A hydraulic plate shear needs the left wall of its frame, 60 a year; it holds table and cutting cylinder together against 330 kN at the cut line and 136 kN, half the hold-downs' force, at y −62, and closes one end of an oil tank (y 620 to 1190, z 1240 to 1520). With y rearward from the cut line and z up from the floor, in mm, the table's underside lies at z 680 and the front panel's back at y −100 from z 1035 to 1790. The wall locates a 70 roller pin at (67, 910) with six M12 on 96, an 80 bush at (265, 1515) with four M6 on 100, a thrust way by M5 at (47 ±20, 1440 ±145), a cabinet by M8 at (700 ±266, 1120 ±365), its 60 cable hole at (480, 1465) and a light curtain by M5 at (1152, 625 ±450), and admits a grease gun at (110, 1515). The machine is towed by a 45 hole at (410, 50).

The cut tries to open the throat, so the plate is deep behind it: 1165 mm of 50 mm S235. There 330 kN makes 6 MPa of pull and 18 MPa of bending (330 kN × 618 mm over 50 × 1165²/6). The hold-downs' 136 kN, at a lever of 680 mm, adds 2 and 8 MPa: 34 MPa in all, before the concentration at the corners, which are rounded 10 and 25 mm.

In front, a ledge at z 680 carries the table. Above the throat the edge comes forward again to y −33. The roller pin's bore begins at y 32, so an edge running straight up from the throat at y 35 would cut into it.

The outline is flame cut. Bores and threads follow once the frame is welded and stress relieved, so that welding cannot shift them. The cabinet's threads are blind, because one lies over the tank and would leak. A 58 mm hole admits the grease gun, and the 45 mm hole near the floor is for towing. Free edges are broken 0.4 mm.

The part in build123d (millimetres):

```python
"""Left side plate. Its inner face is x = 0 and its outer face x = -50; y runs from the cut line and z from the floor."""

import math
from build123d import *

X = Vector(1, 0, 0)
Y = Vector(0, 1, 0)
SIDES = (-1, 1)  # left, right


def row(count, pitch, middle=0):
    """Evenly spaced places about a middle."""
    return [middle + pitch * (k - (count - 1) / 2) for k in range(count)]


def ring(count, circle, start=0, centre=(0, 0)):
    """Evenly spaced places on a pitch circle."""
    turns = [math.radians(start + 360 * k / count) for k in range(count)]
    return [(centre[0] + circle / 2 * math.cos(t), centre[1] + circle / 2 * math.sin(t)) for t in turns]


def corners(a, b, centre=(0, 0)):
    """The four places at plus and minus a and b from a centre."""
    return [(centre[0] + i * a, centre[1] + j * b) for i in SIDES for j in SIDES]


OUTER, SIDE_T, TOP, REAR = 1500, 50, 1790, 1200  # half width over the side plates, their thickness, height and rear edge
INNER = OUTER - SIDE_T
TOE_Y, KNEE_Y, KNEE_Z = -280, -388, 560  # front edge of the side plates under the table
THROAT_Y, THROAT_TOP, JAW_Y = 35, 855, -33
PANEL_FRONT, PANEL_T, PANEL_LOW = -145, 45, 1035
PANEL_BACK = PANEL_FRONT + PANEL_T
PEEP, PEEP_D = (110, 1515), 58  # the thrust shoes are greased through this hole
TOW, TOW_D = (410, 50), 45
LOW_CAP_TAP, ECC_CAP_TAP, HANDLE_TAP, WAY_TAP, CURTAIN_TAP, CAB_TAP = 24, 16, 20, 14, 12, 18  # thread depths in the side plates
EDGE_BREAK = 0.4  # on cut edges that a hand meets, milled or dressed by hand before the coat
TABLE_TOP = 730
TABLE_T = 50
TABLE_LOW = TABLE_TOP - TABLE_T
SHOE_Y = 47
WAY_Z = 1440
WAY_SCREWS = corners(20, 145)
LOW_ROLLER = (67, 910)
LOW_SHANK_D = 70
LOW_CAP_SCREWS = ring(6, 96, -10)
ECC = (265, 1515)
JOURNAL_SEAT = 80
ECC_CAP_SCREWS = ring(4, 100, 45)
MODULE = 3
GEAR_TEETH = 74
PINION_TEETH = 26
HANDLE = (ECC[0], ECC[1] - MODULE * (GEAR_TEETH + PINION_TEETH) / 2)
HANDLE_SLEEVE_D = 60
HANDLE_SCREWS = ring(4, 128, 45)
CABINET = Plane((-OUTER, 700, 1120), x_dir=-Y, z_dir=-X).location
CAB_SCREWS = corners(266, 365)
CAB_CABLE = (220, 345)
CAB_CABLE_D = 60
CURTAIN = (1180, 625)
CURTAIN_SCREWS = [(-28, z) for z in row(2, 900)]
PITCH = {3: 0.5, 4: 0.7, 5: 0.8, 6: 1, 8: 1.25, 10: 1.5, 12: 1.75, 16: 2, 20: 2.5}
UPRIGHT = (Align.CENTER, Align.CENTER, Align.MIN)
CUT = Mode.SUBTRACT


def toward(at, way, across=None):
    """A place whose z points along way, and its x along across."""
    way = Vector(way).normalized()
    across = across or (Y if abs(way.X) > 0.9 else X - way * way.X)
    return Plane(at, x_dir=across, z_dir=way).location


def outline(plane, points):
    """A closed sketch through points (u, v); a third number rounds that corner."""
    spots, turns = [Vector(*p[:2]) for p in points], []
    for k, p in enumerate(points):
        here = spots[k]
        back, on = (spots[k - 1] - here).normalized(), (spots[(k + 1) % len(spots)] - here).normalized()
        if len(p) == 3:
            half = math.radians(back.get_angle(on)) / 2
            reach = p[2] / math.tan(half)
            turns.append((here + back * reach, here + (back + on).normalized() * (p[2] / math.sin(half) - p[2]), here + on * reach))
        else:
            turns.append((here,))
    with BuildSketch(plane) as sketch:
        with BuildLine():
            for k, turn in enumerate(turns):
                if (turn[0] - turns[k - 1][-1]).length > 1e-6:
                    Line(turns[k - 1][-1], turn[0])
                if len(turn) == 3:
                    ThreePointArc(*turn)
        make_face()
    return sketch.sketch


def along_x(points, start, end, mode=Mode.ADD):
    """Extrudes a section drawn in y and z."""
    extrude(outline(Plane.YZ.offset(min(start, end)), points), abs(end - start), dir=X, mode=mode)


def span(size, middle=0):
    return middle - size / 2, middle + size / 2


def boss(places, way, diameter, length, mode=Mode.ADD):
    with Locations(*[toward(at, way) for at in places]):
        Cylinder(diameter / 2, length, align=UPRIGHT, mode=mode)


def drill(places, way, diameter, depth):
    boss(places, way, diameter, depth, CUT)


def tap(places, way, size, depth, blind=True):
    """Tapped holes, plain at the thread's diameter; the core hole of a blind one runs three pitches on."""
    drill(places, way, size, depth)
    if blind:
        drill(places, way, round(size - PITCH[size] + 0.01, 1), depth + 3 * PITCH[size])


def on_plane(z, places):
    return [(x, y, z) for x, y in places]


def on_side(x, places, centre=(0, 0)):
    return [(x, centre[0] + y, centre[1] + z) for y, z in places]


def within(place, points):
    """Points given in a place's own axes, in those of the machine."""
    return [(place * Pos(*p)).position for p in points]


SIDE_OUTLINE = [(TOE_Y, 0), (REAR, 0), (REAR, TOP), (PANEL_BACK, TOP), (PANEL_BACK, PANEL_LOW), (JAW_Y, PANEL_LOW), (JAW_Y, THROAT_TOP),
                (THROAT_Y, THROAT_TOP, 10), (THROAT_Y, TABLE_LOW, 25), (KNEE_Y, TABLE_LOW), (KNEE_Y, KNEE_Z)]
SIDE_OPENINGS = [(PEEP, PEEP_D), (TOW, TOW_D)]
side = -1

outside, inward = side * SIDE_T, X * -side
with BuildPart() as plate:
    along_x(SIDE_OUTLINE, 0, outside)
    for centre, diameter in SIDE_OPENINGS:
        drill(on_side(outside, [centre]), inward, diameter, SIDE_T)
    seam = plate.edges().filter_by_position(Axis.Y, *span(1, PANEL_BACK))
    chamfer(plate.edges().filter_by(Plane.YZ) - seam, EDGE_BREAK)
    for centre, diameter in ((LOW_ROLLER, LOW_SHANK_D), (ECC, JOURNAL_SEAT)):
        drill(on_side(outside, [centre]), inward, diameter, SIDE_T)
    tap(on_side(outside, [(side * y, z) for y, z in LOW_CAP_SCREWS], LOW_ROLLER), inward, 12, LOW_CAP_TAP)
    tap(on_side(outside, ECC_CAP_SCREWS, ECC), inward, 6, ECC_CAP_TAP)
    tap(on_side(0, WAY_SCREWS, (SHOE_Y, WAY_Z)), -inward, 5, WAY_TAP)
    tap(on_side(0, CURTAIN_SCREWS, CURTAIN), -inward, 5, CURTAIN_TAP)
    if side > 0:
        drill(on_side(outside, [HANDLE]), inward, HANDLE_SLEEVE_D, SIDE_T)
        tap(on_side(outside, HANDLE_SCREWS, HANDLE), inward, 10, HANDLE_TAP)
    else:
        on_cabinet = Pos(INNER, 0, 0) * CABINET
        drill(within(on_cabinet, on_plane(0, [CAB_CABLE])), inward, CAB_CABLE_D, SIDE_T)
        tap(within(on_cabinet, on_plane(0, CAB_SCREWS)), inward, 8, CAB_TAP)

result = plate.part
```
